Job: block an autoclave's lock arm whenever the chamber is under pressure, with no electricity involved.

The part works upright in a brass cylinder with a 25 mm bore, 30 mm deep. Steam condensate enters below it at up to 2.8 bar. The cylinder is closed above by a 12 mm plate with an 8.2 mm hole. The arm lies 1 mm above that plate and has an 11 mm hole. At rest nothing may stand above the plate; under pressure at least 5 mm must be inside the arm.

A spring returns the part. It is 16 mm outside and 14 mm inside, fitted at 20 mm under the plate, and must not be crushed below 10 mm. The seal is a bought cup, 25 x 19 x 3.25 mm. If the motor runs against the blocked arm, it pushes sideways with 1.6 kN. We need 600 a year.

Piston, collar and bolt are one piece of stainless 304, turned in one chucking. They are therefore concentric, and no joint can come loose in a safety part.

The piston is 24.9 mm across and 10 mm high, which leaves the spring its 20 mm. Its groove has a 19 mm root and is 3.5 mm wide for the cup.

Above it, a 12 mm collar centres the spring and ends 8 mm below the plate. That makes it the stop: the stroke is 8 mm and the spring keeps 12 mm.

The 8 mm bolt ends 0.5 mm below the plate's top at rest. After 8 mm of travel it stands 6.5 mm inside the arm. A 1 mm chamfer helps it find the hole.

Sideways, 1.6 kN acts about 4.25 mm above the plate. That gives 6.8 N m on 50 mm³, or 135 MPa, below the yield of 304.

The model, in CadQuery:

```python
"""Pressure bolt."""

import cadquery as cq

BEAM_T = 12
BOLT_D = 8
BOLT_STROKE = 8
PISTON_D = 25
PISTON_H = 10
CYLINDER_BORE = 30

BOLT_L, BOLT_COLLAR, SEAL_GROOVE = CYLINDER_BORE + BEAM_T - 0.5, (12, CYLINDER_BORE - BOLT_STROKE), (19, 3.2, 3.5)

r, piston, (collar, shoulder), (root, start, width) = BOLT_D / 2, PISTON_D / 2 - 0.05, BOLT_COLLAR, SEAL_GROOVE

result = (
    cq.Workplane("XZ")
    .polyline([(0, 0), (piston, 0), (piston, start), (root / 2, start), (root / 2, start + width), (piston, start + width), (piston, PISTON_H),
               (collar / 2, PISTON_H), (collar / 2, shoulder), (r, shoulder), (r, BOLT_L - 1), (r - 1, BOLT_L), (0, BOLT_L)])
    .close()
    .revolve(360, (0, 0, 0), (0, 1, 0))
)
```
